A small piston shows that purge gas is flowing. It slides 4 mm in a dry 10 mm steel bore, between an inlet nose, 9 mm across, and a floor with an 8 mm hole; the bore's last millimetre above that floor is only drilled, 9.8 mm wide. A spring of 5.7 mm inside diameter pushes it back with 0.23 to 0.46 N, so friction must be slight. It carries a ring magnet, 6 mm across, 6 mm long, with a 3 mm hole, and behind it, toward the inlet, a pressed-in steel plug 6.2 mm across and 4 mm long with the metering hole. All the gas passes through its middle. Its stop faces are 18 mm apart. Nitrogen is clean and dry; 100 a year.

With a quarter of a newton to move it and no grease allowed, the piston must be light and slide dry on steel. PEEK does both and sheds little into clean gas.

Its land is 9.92 mm across and about 10 mm long, enough to keep it from tilting in the 10 mm bore. Both ends are cut back to 9 mm. At the floor's end this clears the narrower drilled part of the bore. At the inlet's end it leaves room where the pressed plug swells the wall.

A 6.1 mm seat, 10.5 mm deep, takes the magnet and then the plug, which ends 0.5 mm below the rim and so never meets the inlet. A 3 mm way leads on through a 5 mm boss, 2 mm long, that centres the spring.

It is turned from rod: boss and land first, then the relieved end and the seat.

The model, in build123d:

```python
"""Flow piston, drawn at rest against the inlet's nose; z points to the inlet and counts from 44 mm below the bore's floor."""

from build123d import *

ON = (Align.CENTER, Align.CENTER, Align.MIN)
LEAD_IN = 0.5
SLIP = 0.04  # comes off a shaft that slips into a reamed or bored hole
FLOW_BORE = 10
FLOW_FLOOR = 44
FLOW_PISTON_L = 18
FLOW_STROKE = 4
FLOW_SKIRT = (9, 2)
FLOW_GUIDE = (5, 2)
FLOW_MAGNET_L = 6
FLOW_MAGNET_SEAT = 6.1
FLOW_WAY = 3
FLOW_ORIFICE_L = 4


def rod(d, z0, z1, *places, mode=Mode.ADD):
    with Locations(*[place * Pos(0, 0, z0) for place in places or [Pos()]]):
        Cylinder(d / 2, z1 - z0, align=ON, mode=mode)


def hole(d, z0, z1, *places):
    rod(d, z0, z1, *places, mode=Mode.SUBTRACT)


def turned(*profile):
    """A closed profile of (diameter, z), turned about z."""
    with BuildSketch(Plane.XZ, mode=Mode.PRIVATE) as section:
        Polygon(*[(d / 2, z) for d, z in profile], align=None)
    revolve(section.sketch, Axis.Z)


FLOW_PISTON_Z = FLOW_FLOOR + FLOW_STROKE
FLOW_STOP = FLOW_PISTON_Z + FLOW_PISTON_L
FLOW_ORIFICE_Z = FLOW_STOP - FLOW_ORIFICE_L - LEAD_IN
FLOW_MAGNET_Z = FLOW_ORIFICE_Z - FLOW_MAGNET_L

(skirt, skirt_l), (guide, guide_l), d, low = FLOW_SKIRT, FLOW_GUIDE, FLOW_BORE - 2 * SLIP, FLOW_PISTON_Z
with BuildPart() as piston:
    turned((FLOW_WAY, low - guide_l), (guide, low - guide_l), (guide, low), (skirt, low), (skirt, low + skirt_l), (d, low + skirt_l + LEAD_IN),
           (d, FLOW_ORIFICE_Z - LEAD_IN), (skirt, FLOW_ORIFICE_Z), (skirt, FLOW_STOP), (FLOW_WAY, FLOW_STOP))  # relieved where the orifice swells it
    hole(FLOW_MAGNET_SEAT, FLOW_MAGNET_Z, FLOW_STOP)

result = piston.part
```
